Water is let out of the air tank every day, by hand, at a cock beside the front right foot. Please design what holds that cock.

Datum: the floor, and the middle of the foot's outer face, seen from the front.

- **Foot:** a steel strap 60 mm wide and 4 mm thick. Its face is upright to 48 mm, then leans back by 25°. It offers one upright slot for an M10 bolt, 11 mm wide and 16 mm high, with its middle 27 mm up.
- **Cock:** a bulkhead type with a G1/4 thread 12 mm long and a 5 mm nut. Its axis points forward, 53 mm to the right and 46 mm up, in line with the tank's drain. Its handle is on top, and an 8 mm tube joins it from behind.

The hand's push on the handle must not swing the cock away. Expect drips, dust and passing shoes. We build 800 machines a year.

The cock needs a firm wall beside a foot that offers a single bolt. A plate of 3 mm DC01 does it, laser-cut, folded, tumbled and powder-coated. The cock's 12 mm thread passes 3 mm of plate and 5 mm of nut with 4 mm to spare.

One bolt alone would let the plate turn when someone leans on the handle. So the left edge is folded back 30 mm beside the foot, 3 mm clear of the strap. It reaches 65 mm above the bolt, deep enough to meet the strap where that leans back. If the bolt slips as the cock is pressed down, the fold closes its gap of 3 mm and the bolt takes up 1 mm of play in hole and slot, so the plate stops after 4 mm in 65, about 3.5°. The slot also lets the plate sink 3.5 mm, so its free end may meet the floor first. Either way the cock drops by no more than about 4 mm.

With the bolt tight, the lower edge stays 4 mm off the floor, so the plate never carries the machine. The free end has a 25 mm chamfer above and an 8 mm radius below, since shoes pass there. Holes of 11 and 13.5 mm take the bolt and the cock.

The model, in FreeCAD:

```python
"""Drain bracket. Origin on the floor, in the middle of the foot's outer face."""

import math

import FreeCAD as App
import Part
from FreeCAD import Vector

X, Y, Z = Vector(1, 0, 0), Vector(0, 1, 0), Vector(0, 0, 1)

FOOT_X = 615
FOOT_W = 60
FOOT_HOLE_Z = 27
TANK_DRAIN_X = 668
BRACKET_T = 3
COCK_Z = 46


def bore(shape, d, point, way, depth):
    """A through hole, or a blind one with a flat floor."""
    return shape.cut(Part.makeCylinder(d / 2, depth, point, way))


def bent_sheet(x0, x1, z0, z1, t, leg):
    """A sheet with its outer face at y = -t and a leg folded toward +y at x0, in a square bend of inside radius t."""
    centre = Vector(x0 + 2 * t, t, z0)
    diagonal = Vector(-math.sqrt(0.5), -math.sqrt(0.5), 0)
    points = [
        Vector(x0, t, z0),
        Vector(x0, leg - t, z0),
        Vector(x0 + t, leg - t, z0),
        Vector(x0 + t, t, z0),
    ]
    inner_end = Vector(x0 + 2 * t, 0, z0)
    outer_end = Vector(x0 + 2 * t, -t, z0)
    edges = [Part.makeLine(a, b) for a, b in zip(points, points[1:])]
    edges.append(Part.Arc(points[-1], centre + diagonal * t, inner_end).toShape())
    edges.append(Part.makeLine(inner_end, Vector(x1, 0, z0)))
    edges.append(Part.makeLine(Vector(x1, 0, z0), Vector(x1, -t, z0)))
    edges.append(Part.makeLine(Vector(x1, -t, z0), outer_end))
    edges.append(Part.Arc(outer_end, centre + diagonal * (2 * t), points[0]).toShape())
    return Part.Face(Part.Wire(edges)).extrude(Z * (z1 - z0))


def corner_edges(shape, x, z):
    """The edges across the sheet's thickness at x, z."""
    middle = Vector(x, -BRACKET_T / 2, z)
    return [e for e in shape.Edges if e.CenterOfMass.distanceToPoint(middle) < 0.01]


cock = TANK_DRAIN_X - FOOT_X
end = cock + 24
p = bent_sheet(-FOOT_W / 2 - 2 * BRACKET_T, end, 4, 92, BRACKET_T, 30)
p = p.makeChamfer(25, corner_edges(p, end, 92))
p = p.makeFillet(8, corner_edges(p, end, 4))
p = bore(p, 11, Vector(0, 0, FOOT_HOLE_Z), -Y, BRACKET_T)
p = bore(p, 13.5, Vector(cock, 0, COCK_Z), -Y, BRACKET_T)

result = p
Part.show(result)
```
